Four of these carry the table of a small plate lift, two on each side, and swing between 28 and 73 degrees. 800 a year; I want one part for all four places.

Along the link, from its lower pivot:
- 0 and 96 mm: pivots on 4 mm pins
- 48 mm: pivot of a control arm, used on two of the four
- 66 mm: an M3 screw into a tie rod that joins the pair

Each pivot runs in a flanged bush, 5.5 mm outside, with a 5.25 mm shank that is pressed in from the inner face. A clip on the pin must run on the bush's end and not on the link. The table's underside is 5 mm above the upper pivot and covers the link.

Worst case: 44 N across the link at its upper end, a pair's whole load, with the control arm holding the middle. Liquid may drip on it.

Under the table there are 5 mm above the upper pivot, so I round the ends to 4.5 mm and make the whole link 9 mm wide. That leaves 1.75 mm around each bush.

The thickness comes from the bush: in 5 mm plate its shank stands 0.25 mm proud, and the clip rubs on polymer.

The weakest section is at the middle bore. There 44 N × 48 mm = 2,100 N mm acts on 5 × 9 mm less a 5.5 mm hole, which gives about 40 MPa. Aluminium 6061 carries that easily.

The outline is cut by laser. The three pivot bores are then drilled from the solid and reamed to 5.5 mm, all links in the same jig, because unequal spacing among the four would tilt the table or jam it, and a reamer alone only follows the hole it finds. The tie's hole is a plain 3.4 mm. Two of the links leave their middle bore empty, which costs nothing in function and keeps one part for all places. Tumbling takes off the edges before anodising.

The model, in CadQuery:

```python
"""Link."""

import cadquery as cq

LINK_L = 96
LINK_W = 9
LINK_T = 5
TIE_AT = 66
BUSH_D = 5.5

result = (
    cq.Workplane("XY")
    .center(LINK_L / 2, 0)
    .slot2D(LINK_L + LINK_W, LINK_W)
    .extrude(LINK_T)
    .cut(
        cq.Workplane("XY")
        .pushPoints([(0, 0), (LINK_L / 2, 0), (LINK_L, 0)])
        .circle(BUSH_D / 2)
        .extrude(LINK_T)
    )
    .cut(cq.Workplane("XY").center(TIE_AT, 0).circle(3.4 / 2).extrude(LINK_T))
)
```
